On top of a camera gimbal's plate stands a pan motor, with a bare circuit board above it. A slip ring must be held still over the motor's hollow shaft, and the board protected. Heights are from the plate's top, in mm.

1. The motor's housing is 36 across and 21 high. The board is 35 across, and its upper face is at 26.
2. The slip ring is on the same axis. Its body is 12.5 across, from 31.5 to 47.5, and leads leave its top. Its rotor's tube, 4.96 across, is bonded into the shaft's bore of 5.
3. A lead rises from the board 13.5 off the axis, towards one of the screws.
4. The plate has two M3 threads, 28 each side of the axis.
5. Loads: the slip ring's 8 g at 10 g, and its slight drag.
6. Inside the fuselage, with an open hatch below: some dust and damp.
7. 40 a year.

One cup does both jobs. Its bore of 36.6 mm drops over the housing with 0.3 mm all round. That is too loose to centre the slip ring; its rotor's tube does so, with 0.02 mm all round in the shaft. The cup's screws are therefore tightened only when the tube is in the shaft, and their 0.2 mm of play lets the cup follow it. The wall is 1.7 mm.

The 2 mm roof has its underside at 32.5 mm, 6.5 mm above the board, for parts and wires. From it a neck rises to 42.5 mm. The neck's 12.7 mm bore holds the slip ring's body over 10 mm for bonding, and leaves its top free for the leads. A 7 mm hole in the roof, 13.5 mm off the axis, lets the board's lead out.

Two 3 mm thick ears take the screws in 3.4 mm holes. The loads are under 1 N, so the walls are set by what prints soundly. Sintered nylon makes cup, neck and ears in one piece without a tool.

CAD program (build123d, mm):

```python
"""Slip ring cover, drawn upside down: the plate's top is at z = -4.5, and up from the plate is -z."""

from math import cos, radians, sin
from build123d import *

CLEAR = {2: 2.4, 2.2: 2.5, 2.5: 2.9, 2.9: 3.2, 3: 3.4, 4: 4.5, 5: 5.5, 6: 6.6}  # clearance holes
CASE_D = 36
CASE_FACE = -4.5
ENCODER_SCREW_R = 13.5
SLIP_Z = (-52, -36)
CUT = Mode.SUBTRACT
ADD = Mode.ADD
HERE = Location()


def rod(d, z, mode=ADD, at=HERE, spots=((0, 0),)):
    """Round bosses or holes along z between two heights."""
    add([at * Solid.make_cylinder(d / 2, abs(z[1] - z[0]), Plane((x, y, min(z)))) for x, y in spots], mode=mode)


def turned(profile, mode=ADD, at=HERE):
    """A body of revolution about z from (diameter, z) corners."""
    add(at * Solid.revolve(Face(Wire.make_polygon([(d / 2, 0, z) for d, z in profile])), 360, Axis.Z), mode=mode)


def outline(corners):
    """A flat face from (x, y) or (x, y, corner radius)."""
    face = Face(Wire.make_polygon([c[:2] for c in corners]))
    for x, y, r in (c for c in corners if len(c) > 2):
        face = face.fillet_2d(r, [face.vertices().sort_by_distance((x, y, 0))[0]])
    return face


def prism(face, z, mode=ADD, at=HERE):
    """A flat face, or its corners, extruded between two heights."""
    face = face if isinstance(face, Face) else outline(face)
    add(at * Solid.extrude(Pos(0, 0, min(z)) * face, (0, 0, abs(z[1] - z[0]))), mode=mode)


def oblong(a, b, width):
    """A slot-shaped face from centre a to centre b."""
    a, b = Vector(a), Vector(b)
    u = (b - a).normalized() * (width / 2)
    v = Vector(-u.Y, u.X)
    return Face(Wire([Edge.make_line(a - v, b - v), Edge.make_three_point_arc(b - v, b + u, b + v), Edge.make_line(b + v, a + v), Edge.make_three_point_arc(a + v, a - u, a - v)]))


def circle_of(count, pcd, start=0):
    return [(pcd / 2 * cos(radians(start + 360 * k / count)), pcd / 2 * sin(radians(start + 360 * k / count))) for k in range(count)]


COVER_SCREWS = circle_of(2, 56, 90)

top = SLIP_Z[1] - 3
with BuildPart() as cup:
    turned([(CASE_D + 0.6, CASE_FACE), (CASE_D + 4, CASE_FACE), (CASE_D + 4, top), (17, top), (17, top - 8), (12.7, top - 8), (12.7, top + 2), (CASE_D + 0.6, top + 2)])
    for x, y in COVER_SCREWS:
        prism(oblong((x, y), (x, 0.75 * y), 10), (CASE_FACE, CASE_FACE - 3))
    rod(CASE_D + 0.6, (CASE_FACE, CASE_FACE - 3), CUT)
    rod(CLEAR[3], (CASE_FACE, CASE_FACE - 3), CUT, spots=COVER_SCREWS)
    rod(7, (top, top + 2), CUT, spots=[(0, -ENCODER_SCREW_R)])

result = cup.part
```
